This arm carries a microscope's head and joins it to the focus slide. Coordinates are in mm from the optical axis (x right, y rear) and the plane where the head rests (z up).

- Head: a 71.9 cylinder hangs down through the arm, 20.5 deep. An M4 thumb screw from the left, at z -10, clamps it with 250 N. It must lift out and swivel.
- Slide: a flat brass bar behind y 96.5, z -10 to -94, with M3 screws at z -20 and -81. Its M4 stop screw at (7, -72) in x, z is set from the front.
- Lamp bracket: M4 pivots on both sides at y 84.9, z -40.4, against spacers 29.4 apart. The swinging lamp reaches y 58 at z -29, y 73.6 at z -57, and y 74.3 at z -90.

Arm and head weigh 20 N together. Ethanol wipes are usual. 3,000 a year.

Head, slide and lamp all meet in this piece, and it rides on the focus drive, so it should be light. I die-cast it in aluminium A380, hollow from below, with walls mostly 2 to 4 mm thick. The bore, the ring's top and the back are then machined, so that the head stands true to the slide.

The ring is 72 mm inside and 85 mm outside, 20 mm high. The head has 0.1 mm of play and lifts out. The 6.5 mm wall holds 6.5 / 0.7 = 9 turns of the thumb screw.

Behind the ring the underside arches down to a leg whose front slopes from y = 74 at z = -48 to y = 74.5 at the foot, just clear of the swinging lamp: the gap is smallest at z = -90, about 0.2 mm. Casting tolerance and paint can use that up, and the lamp then rubs before the end of its swing. The front should slope to y = 75 at the foot instead, which leaves 0.6 mm at z = -90 and a front wall of 2 mm at the foot. The leg's back wall is thicker, at least 4.5 mm, which gives the slide's M3 screws 4.5 / 0.5 = 9 turns.

Small facings on the sides set the lamp's spacers 29.4 mm apart. A 4.5 mm hole runs through the leg, so a key reaches the stop screw from the front. The 2.5 mm hole in the leg's front, at x = 8.5 and z = -80.5, serves no other part and can be left out.

CAD program (build123d, mm):

```python
"""Holder arm."""

from functools import cache
from build123d import *

CUT, KEEP = Mode.SUBTRACT, Mode.INTERSECT
FRONT = (0, -1, 0)
BACK = (0, 1, 0)
RIGHT = (1, 0, 0)
SIDES = (1, -1)  # right, left
COARSE = {2: 0.4, 2.5: 0.45, 3: 0.5, 4: 0.7, 5: 0.8, 6: 1, 8: 1.25, 12: 1.75}
STOCK = 0.4  # left on cast faces that are machined


def spot(place, x=0, y=0, z=0):
    return tuple((place * Pos(x, y, z)).position)


def facing(at, direction):
    return Plane(at, z_dir=direction).location


RING_D = 85
RING_H = 20
SEAT_D = 72
ARM_W, ARM_FRONT, ARM_BACK, ARM_TOP, ARM_FOOT, ARM_WALL = 31, 74, 96.5, -10, -94, 3.5
ARCH = (42.5, -18), (62, -26), (ARM_FRONT, -48)
ARM_PAD = 14.7  # half the width over the lamp's pivot faces
DOVE_SCREWS = (-20, -81)
STOP_AT = (7, -72)
THUMB_Z = -10
LAMP_AT = (50.7, -89)
LAMP_TILT = 25
LAMP_PIVOT = (10.5, 58.5)
LAMP = Pos(0, *LAMP_AT) * Rot(-LAMP_TILT, 0, 0)


def boss(d, start, end, at=((0, 0),), taper=0, mode=Mode.ADD, on=Plane.XY):
    """Round bosses or holes, d across at start."""
    with BuildSketch(on.offset(start)) as rounds:
        with Locations(*at):
            Circle(d / 2)
    extrude(rounds.sketch, end - start, taper=taper, mode=mode)


def block(x, y, z, mode=Mode.ADD):
    with Locations((min(x), min(y), min(z))):
        Box(*(abs(b - a) for a, b in (x, y, z)), align=Align.MIN, mode=mode)


def section(points, plane, start, end, mode=Mode.ADD):
    """Extrudes a polygon square to its plane."""
    with BuildSketch(plane.offset(start)) as outline:
        Polygon(*points, align=None)
    extrude(outline.sketch, end - start, dir=plane.z_dir, mode=mode)


def drilled(at, along, d, depth, **more):
    return dict(at=tuple(at), along=tuple(along), d=d, depth=depth, **more)


def tapped(at, along, size, length, pitch=None):
    pitch = pitch or COARSE[size]
    return drilled(at, along, round(size - pitch, 2), length + 2 * pitch, tap=size, tap_depth=length, pitch=pitch)


def drill(holes):
    """Holes end in the drill's point; threads are plain at their major diameter."""
    for hole in holes:
        d, depth = hole.get("ream", hole["d"]), hole["depth"]
        with Locations(facing(hole["at"], hole["along"])):
            Cylinder(d / 2, depth, align=(Align.CENTER, Align.CENTER, Align.MIN), mode=CUT)
            if "tap" in hole:
                Cylinder(hole["tap"] / 2, hole["tap_depth"], align=(Align.CENTER, Align.CENTER, Align.MIN), mode=CUT)
            if "countersink" in hole:
                Cone(hole["countersink"] / 2, 0, hole["countersink"] / 2, align=(Align.CENTER, Align.CENTER, Align.MIN), mode=CUT)
            with Locations((0, 0, depth)):
                Cone(hole["d"] / 2, 0, 0.3 * hole["d"], align=(Align.CENTER, Align.CENTER, Align.MIN), mode=CUT)


PIVOT_YZ = spot(LAMP, 0, *LAMP_PIVOT)[1:]
ARM_HOLES = [
    tapped((-RING_D / 2, 0, THUMB_Z), RIGHT, 4, 8.5),
    *[tapped((s * ARM_PAD, *PIVOT_YZ), (-s, 0, 0), 4, 7) for s in SIDES],
    *[tapped((0, ARM_BACK, z), FRONT, 3, 8) for z in DOVE_SCREWS],
    drilled((STOP_AT[0], ARM_BACK, STOP_AT[1]), FRONT, 4.5, 24),
    drilled((8.5, ARM_FRONT, -80.5), BACK, 2.5, 5),
]


def arm_arch():
    with BuildPart() as arch:
        with BuildSketch(Plane.YZ):
            with BuildLine():
                ThreePointArc(*ARCH)
                Polyline(ARCH[2], (ARM_FRONT + 0.5, ARM_FOOT), (ARM_FRONT + 0.5, ARM_FOOT - 1), (ARCH[0][0], ARM_FOOT - 1), ARCH[0])
            make_face()
        extrude(amount=ARM_W, both=True)
    return arch.part


def arm_pockets():
    """The arm is hollow from below."""
    with BuildPart() as pockets:
        with BuildSketch(Plane.XY.offset(ARM_FOOT)):
            for front, back in ((SEAT_D / 2 - 4, ARM_FRONT - 1), (ARM_FRONT + 3, ARM_BACK - 4.5)):
                with Locations((0, (front + back) / 2)):
                    RectangleRounded(ARM_W - 2 * ARM_WALL + 1, back - front, 3)
        extrude(amount=-ARM_FOOT, taper=0.9)
        boss(SEAT_D + 6, -RING_H - 1, 0, taper=-2, mode=CUT)
        block((-20, 20), (0, ARCH[0][0]), (ARM_FOOT, -RING_H - 1), CUT)
        section([(30, -ARM_WALL + 1), (RING_D / 2, -ARM_WALL + 1), (ARM_BACK, ARM_TOP - ARM_WALL), (ARM_BACK, 1), (30, 1)], Plane.YZ, -20, 20, CUT)
    return pockets.part


@cache
def arm_casting():
    with BuildPart() as arm:
        with BuildSketch(Plane.XY.offset(-RING_H)) as web:
            with Locations((0, (RING_D / 2 - 4 + ARM_BACK + 1.2) / 2)):
                RectangleRounded(ARM_W, ARM_BACK + 1.2 - RING_D / 2 + 4, 1)
        extrude(amount=RING_H + STOCK, taper=1)
        extrude(web.sketch, ARM_FOOT + RING_H, taper=0.6)
        section([(RING_D / 2, STOCK), (RING_D / 2 + 0.5, 0), (ARM_BACK + 2, ARM_TOP), (ARM_BACK + 2, 1), (RING_D / 2, 1)], Plane.YZ, -20, 20, CUT)
        add(arm_arch(), mode=CUT)
        block((-20, 20), (30, ARCH[0][0] + 0.1), (ARM_FOOT, -RING_H), CUT)
        boss(RING_D, -RING_H, STOCK, taper=1)
        add(arm_pockets(), mode=CUT)
        boss(SEAT_D - 0.6, -RING_H, STOCK, taper=1, mode=CUT)
    return arm.part


with BuildPart() as arm:
    add(arm_casting())
    block((-50, 50), (-50, ARM_BACK), (ARM_FOOT, 0), KEEP)
    boss(SEAT_D, -RING_H, 0, mode=CUT)
    for s in SIDES:
        boss(10, s * ARM_PAD, s * ARM_W, [PIVOT_YZ], mode=CUT, on=Plane.YZ)
    drill(ARM_HOLES)

result = arm.part
```
